- Grips the sheath of a plug's cable, 7.1 to 15.5 mm, against 80 N of pull and against twisting.
- Datum: the face of a rubber seal in the handle's tail; distances run back toward the cable.
- Handle: 29.8 mm bore from 0 to 22 mm, with two keyways 3.2 mm wide, 31.6 mm across, at top and bottom. Windows at both sides, 2.6 x 6.6 mm, start 5.5 mm back.
- The seal pushes back and must stay squeezed while the nut is slack.
- Nut: its cone narrows from 29.4 mm at 38 mm back to 16.8 mm at 50 mm, and advances up to 11 mm. Twelve shallow flutes run down it, and the part should click in them.
- Must open again by itself for the next cable.

Springing open again and bending far suit unfilled PA6, moulded in one piece with the claws open.

Six fingers, 33 mm long and 1.9 mm thick, taper from 10 to 7 mm in width. For the thinnest cable their tips move in by about 5 mm. As each finger is curved, its effective depth is near 2.8 mm, and the strain is 1.5 × 2.8 × 5 / 33² = 1.9%. Short fingers would be strained far more.

Open, the jaws clear 15.8 mm. Each has three teeth 0.5 mm high, each set back 0.15 mm from the one before, so that they lie level on a middling cable. The jaws narrow to 3.6 mm with bevelled flanks, so six can close up together. Their crowned heels ride in the nut's flutes. Pull presses them into the cone, not out of it.

Two keys take the twist. Two barbs snap into the windows and hold the ring against the seal.

The part in CadQuery (millimetres):

```python
"""Claw ring. Two keys take the cable's twist; two barbs keep the ring pressed on the seal's rim while the nut is slack.

The squeezed seal's face lies at x = -66; the cable leaves toward -x, and +z is up.
"""

import cadquery as cq
from math import degrees, radians, tan

PLAY, DRAFT = 0.2, 0.6
TAIL_BORE_R = 14.9
CLAWS, RING_FROM, CLAW_ROOT, CLAW_TIP = 6, -66, -74, -107.3
RING_R = TAIL_BORE_R - PLAY
CLAW_T = 1.9
BITE_R = 7.9
CLAW_WIDTHS = (10, 7)
RING_KEY, RING_KEY_R, BARB_WIDTH, BARB_LENGTH, BARB_R = 3, 15.7, 6, 2.2, 15.4
JAW_WIDTH, JAW_FROM, TEETH, TOOTH_PITCH, TOOTH_DEPTH = 3.6, -101, 3, 2.2, 0.5
TOOTH_STEP = 0.15  # each tooth stands back from the one before, so that they lie level on a middling cable
HEEL_Z, HEEL_R, HEEL_SLANT = 13.25, 3.7, 25
CLAW_INSIDE = [(RING_FROM, RING_R - CLAW_T + 0.1), (CLAW_TIP, RING_R - CLAW_T - 0.3)]


def turned(corners, start=180, arc=360):
    """A solid turned about the x axis from corners (x, r), beginning `start` degrees round from +z."""
    profile = cq.Workplane("XZ").polyline(corners).close()
    return profile.revolve(arc, (0, 0, 0), (1, 0, 0)).rotate((0, 0, 0), (1, 0, 0), start)


def mirrored(corners, across):
    """The corners, followed by their images with coordinate `across` reversed."""
    return corners + [tuple(-v if k == across else v for k, v in enumerate(corner)) for corner in reversed(corners)]


def claw():
    """A wide springy finger with a narrow toothed jaw, whose crowned heel rides in the nut's flutes."""
    root, tip = (width / 2 for width in CLAW_WIDTHS)
    length = CLAW_ROOT - CLAW_TIP
    crests = [(JAW_FROM - k * TOOTH_PITCH, BITE_R + k * TOOTH_STEP) for k in range(TEETH)]
    teeth = [corner for x, r in crests for corner in ((x + 0.2, r + TOOTH_DEPTH), (x, r), (x - 0.4, r))]
    side = turned([(CLAW_ROOT, RING_R - 1), (JAW_FROM + 8, RING_R - 1), (JAW_FROM + 1, BITE_R + 1.5), *teeth[1:],
                   (CLAW_TIP, crests[-1][1] + TOOTH_DEPTH), (CLAW_TIP, RING_R + 1), (CLAW_ROOT, RING_R + 1)])
    plan = mirrored([(CLAW_ROOT, root), (JAW_FROM + 2, tip), (JAW_FROM - 1.5, JAW_WIDTH / 2 + 0.4)], 1)

    slot = cq.Workplane("YZ", origin=(CLAW_TIP, 0, 0)).slot2D(2 * HEEL_Z, 2 * HEEL_R, 90).val()
    heel = cq.Solid.extrudeLinear(cq.Face.makeFromWires(slot), cq.Vector(length, 0, length * tan(radians(HEEL_SLANT))))
    # Bevelled flanks spare the sheath and let the jaws close up
    flanks = (
        cq.Workplane("YZ", origin=(CLAW_TIP, 0, 0))
        .polyline(mirrored([(JAW_WIDTH / 4, BITE_R - 0.5), (JAW_WIDTH / 2, BITE_R + 1.4), (JAW_WIDTH / 2, RING_R + 1)], 0))
        .close()
        .extrude(length, taper=DRAFT)
    )
    jaw = cq.Workplane(obj=heel).intersect(flanks).intersect(side)

    return (
        cq.Workplane("XY").polyline(plan).close().extrude(RING_R + 1)
        .cut(turned([(RING_FROM, 0), *CLAW_INSIDE, (CLAW_TIP, 0)]))
        .union(jaw)
        .intersect(turned([(CLAW_ROOT, 0), (CLAW_ROOT, RING_R), (CLAW_TIP, RING_R - 0.3), (CLAW_TIP, 0)]))
    )


barb = [(CLAW_ROOT, RING_R - 0.2), (CLAW_ROOT, BARB_R), (CLAW_ROOT + 0.4, BARB_R), (CLAW_ROOT + BARB_LENGTH, RING_R - 0.2)]
arc = degrees(BARB_WIDTH / BARB_R)

ring = turned([(RING_FROM, 0), (RING_FROM, RING_R - 0.1), (CLAW_ROOT, RING_R), (CLAW_ROOT, 0)], 30)
ring = ring.cut(turned([(RING_FROM, 0), *CLAW_INSIDE, (CLAW_TIP, 0)], 30))

finger = claw()
for k in range(CLAWS):
    ring = ring.union(finger.rotate((0, 0, 0), (1, 0, 0), k * 360 / CLAWS))

keys = (
    cq.Workplane("YZ", origin=(CLAW_ROOT, 0, 0))
    .pushPoints([(0, RING_KEY_R - 0.8), (0, 0.8 - RING_KEY_R)])
    .rect(RING_KEY, 1.6)
    .extrude(RING_FROM - CLAW_ROOT, taper=DRAFT)
)
ring = ring.union(keys)

for angle in (90, 270):
    ring = ring.union(turned(barb, angle - arc / 2, arc))

result = ring
```
